Each front wheel of a toy car turns freely on the steering knuckle by means of a stub; the two sides need 400,000 a year. Distances are from the car's centre line, along the axle. The PA6 knuckle has a 6.3 mm bore from 35.25 to 44.75 mm and steers 22° each way about an upright axis at 40 mm; the axle housing's wall stands at 31.5 mm. The wheel's hub tube begins at 45 mm, with a bore that narrows from 6.3 to 6.16 mm, and a hexagonal socket, 5.3 mm across flats and 6 mm deep, ends at a floor at 56.5 mm, through which a 2.3 x 8 mm tapping screw holds the wheel. The tyre's middle is at 58 mm and takes 46 N upward in a landing. The bearing gets dust and no upkeep.

The stub goes through the knuckle from inside, and the wheel's screw locks it there. An 8.4 mm flange stops it at 35.05 mm. The flange is only 1.2 mm thick, so at full lock its corner still clears the housing's wall by about 1 mm.

Acetal runs dry in PA6. The journal tapers from 6.1 to 5.8 mm for release from the mould, so it has 0.1 mm of clearance a side at the flange and a little more outside. A 5.1 mm hexagon carries the wheel, with a pilot hole for the screw.

A 3.2 mm core from the inner end leaves walls of about 1.5 mm, which keeps the journal from sinking as it cools. Where the stub leaves the knuckle, the landing gives 46 x (58 - 44.75) = 610 N mm on a section modulus of 19.2 mm³: 32 N/mm², about half of acetal's yield.

The model, in build123d:

```python
"""Front hub. z is the distance from the car's centre line, outward along the axle."""

from math import cos, radians, sin, sqrt, tan
from build123d import *

CUT = Mode.SUBTRACT
UP = (0, 0, 1)
DOWN = (0, 0, -1)
TRACK = 116
WALL, DRAFT, LEAST_DRAFT = 1.5, 1, 0.7
PILOT = 1.8
CORNER_R = WALL / 2


def winding(points):
    return 1 if sum(a[0] * b[1] - b[0] * a[1] for a, b in zip(points, points[1:] + points[:1])) > 0 else -1


def outline(points, r=0, on=Plane.XY, only=None):
    """A sketch of a polygon whose corners, or only some of them, have the radius r."""
    with BuildSketch(on) as sketch:
        Polygon(*points[::winding(points)], align=None)
        if r:
            fillet([sketch.vertices().sort_by_distance(corner)[0] for corner in only] if only else sketch.vertices(), r)
    return sketch.sketch


def pad(points, start, end, r=0, draft=DRAFT, mode=Mode.ADD, on=Plane.XY):
    """Extrudes a polygon from one level to another; it narrows on the way by the draft."""
    face = outline(points, r, on.offset(start)).face()
    return extrude(face if end > start else -face, abs(end - start), taper=draft, mode=mode)


def cones(places, way, d, length, draft=LEAST_DRAFT, tip=None):
    tip = d - 2 * length * tan(radians(draft)) if tip is None else tip
    planes = [Plane(place, z_dir=way) for place in places]
    return [Solid.make_cone(d / 2, tip / 2, length, p) if tip != d else Solid.make_cylinder(d / 2, length, p) for p in planes]


def posts(places, way, d, length, draft=LEAST_DRAFT, tip=None, mode=Mode.ADD):
    """Round bosses, pegs or holes that narrow along way."""
    return add(cones(places, way, d, length, draft, tip), mode=mode)


def holes(places, way, d, depth, lead=0.3, draft=0):
    """Cored holes with a lead-in; d is their size half way down."""
    d += depth * tan(radians(draft))
    mouths = cones(places, way, d + 2 * lead, lead, tip=d) if lead else []
    add(cones(places, way, d, depth, draft) + mouths, mode=CUT)


def pilots(places, way, depth):
    holes(places, way, PILOT, depth, lead=0.2, draft=LEAST_DRAFT)


def turned(profile, at=(0, 0, 0), way=UP, mode=Mode.ADD, rounded=()):
    """Revolves points (radius, length along way); rounded names the inside corners among them."""
    frame = Plane(at, z_dir=way)
    section = outline(profile, CORNER_R if rounded else 0, Plane(at, x_dir=frame.x_dir, z_dir=-frame.y_dir), rounded)
    return revolve(section, Axis(at, way), mode=mode)


def polar(r, angle):
    return r * cos(radians(angle)), r * sin(radians(angle))


HUB_D = 6
HUB_HEX = 5.1
HUB_HEX_L = 6
HUB_FLOOR = 1.5
HUB_END = TRACK / 2 - HUB_FLOOR
KINGPIN_Y = 40
KNUCKLE_HALF = 4.75


def hub_end():
    pad([polar(HUB_HEX / sqrt(3), 60 * k) for k in range(6)], HUB_END - HUB_HEX_L - 0.3, HUB_END, draft=LEAST_DRAFT)
    pilots([(0, 0, HUB_END)], DOWN, 7.2)


flange, r = KINGPIN_Y - KNUCKLE_HALF - 0.2, HUB_D / 2
with BuildPart() as hub:
    turned([(0, flange - 1.2), (4.2, flange - 1.2), (4.2, flange), (r + 0.05, flange), (r - 0.09, HUB_END - HUB_HEX_L - 0.3), (0, HUB_END - HUB_HEX_L - 0.3)])
    hub_end()
    posts([(0, 0, flange - 1.2)], UP, 3.2, 14, mode=CUT)

result = hub.part
```
